A bevel gear on a robot's hollow tool spindle has to be clamped against a shim and a bearing's inner ring. Measure rearward from the gear's rear face. The spindle has an M52 x 1 thread from 1 to 6.5 mm. The gear's bore is 54 mm and its hub 58 mm across. Once the unit is in place, the nut turns inside a fixed 58 mm bore that begins 4.5 mm back, and a lip seal sits 9 mm back. The nut is tightened on the bench, from behind, with the spindle standing free. The gear's own thrust pushes it away from the nut, so the nut only has to keep the stack closed. Gear oil, 600°/s. Yearly need: 3,000, one per robot.

The 58 mm bore is the tight limit, so there is no room for a hexagon or for slots in the rim. I make a plain ring 57 mm across, which turns with 0.5 mm to spare all round, and cut its key slots into the rear face: one pass, 5 mm wide and 1.5 mm deep, gives two opposite slots that a pin key reaches from behind.

At 6 mm long it catches five turns of the fine thread and stays 3 mm short of the seal. The front face bears on the gear outside its 54 mm bore. With edges broken only 0.2 mm, a land 1.3 mm wide remains there, about 226 mm², which is plenty for a nut that only keeps the stack closed. Nothing in its shape stops it from working loose as the spindle reverses, though, and after 3 mm it would rub on the seal. So I have both threads degreased and locked on the bench with a low-strength threadlocker that withstands gear oil, and left to cure before the oil goes in; warm the nut before undoing it, to spare the shallow slots.

C45 keeps the thin thread from tearing. The ring is turned and threaded from tube in one chucking, so the thread and the bearing face stay square to each other.

The model, in build123d:

```python
"""Flange nut."""

import math
from build123d import *

X, Y, Z = Vector(1, 0, 0), Vector(0, 1, 0), Vector(0, 0, 1)


def oblong(u0, u1, v0, v1, radius=0):
    return [(u0, v0, radius), (u1, v0, radius), (u1, v1, radius), (u0, v1, radius)]


LEAD_IN = 0.5
SPINDLE_THREAD = (52, 1)  # diameter and pitch; degreased on the bench, and locked with a low-strength threadlocker that withstands gear oil
FLANGE_NUT, FLANGE_NUT_EDGE, FLANGE_NUT_SLOT = oblong(SPINDLE_THREAD[0], 57, 0, 6), 0.2, (5, 1.5)  # two face slots for its key: width and depth


def outline(corners):
    """The face inside corners, each rounded to its radius."""
    points, spans = [Vector(c[0], c[1]) for c in corners], []
    for k, (corner, p) in enumerate(zip(corners, points)):
        radius = corner[2] if len(corner) > 2 else 0
        back, on = (points[k - 1] - p).normalized(), (points[(k + 1) % len(points)] - p).normalized()
        half = math.acos(max(-1, back.dot(on))) / 2
        run = radius / math.tan(half)
        spans.append((p + back * run, p + (back + on).normalized() * (radius / math.sin(half) - radius), p + on * run) if radius else (p,))
    edges = []
    for span, following in zip(spans, spans[1:] + spans[:1]):
        if len(span) == 3:
            edges.append(Edge.make_three_point_arc(*span))
        if (following[0] - span[-1]).length > 1e-5:
            edges.append(Edge.make_line(span[-1], following[0]))
    return Face(Wire(edges))


def across(axis, at):
    """The sketch plane square to an axis: (y, z) across x, (x, z) across y, (x, y) across z."""
    return {"x": Plane.YZ.offset(at), "y": Plane.XZ.offset(-at), "z": Plane.XY.offset(at)}[axis]


def prism(axis, start, end, corners, edge=0):
    """An outline extruded along an axis, with the edges of both ends rounded."""
    way = {"x": X, "y": Y, "z": Z}[axis]
    solid = Solid.extrude(across(axis, start) * outline(corners), way * (end - start))
    ends = solid.faces().filter_by(Axis((0, 0, 0), way))
    return solid.fillet(edge, ends.edges()) if edge else solid


def pocket(axis, start, end, corners, edge=0):
    add(prism(axis, start, end, corners, edge), mode=Mode.SUBTRACT)


def broken(profile, size=LEAD_IN):
    """A turned profile as (radius, z), with those square outer corners chamfered that aren't rounded."""
    points, result = [Vector(d / 2, z) for d, z, *_ in profile], []
    for k, p in enumerate(points):
        back, on = points[k - 1] - p, points[(k + 1) % len(points)] - p
        cut = min(size, back.length / 2.5, on.length / 2.5)
        if size and p.X and not any(profile[k][2:]) and on.normalized().cross(back.normalized()).Z > 0.95:
            result += [tuple(p + side.normalized() * cut)[:2] for side in (back, on)]
        else:
            result.append((p.X, p.Y, *profile[k][2:]))
    return result


def revolved(profile, plane=Plane.XY, edge=0):
    corners = broken(profile, edge) if edge else [(d / 2, *rest) for d, *rest in profile]
    return plane * Solid.revolve(Plane.XZ * outline(corners), 360, Axis.Z)


def turn(profile, plane=Plane.XY, edge=LEAD_IN, mode=Mode.ADD):
    add(revolved(profile, plane, edge), mode=mode)


(width, depth), (outside, length, _) = FLANGE_NUT_SLOT, FLANGE_NUT[2]
with BuildPart() as nut:
    turn(FLANGE_NUT, edge=FLANGE_NUT_EDGE)
    pocket("z", length - depth, length, oblong(-outside, outside, -width / 2, width / 2))

result = nut.part
```
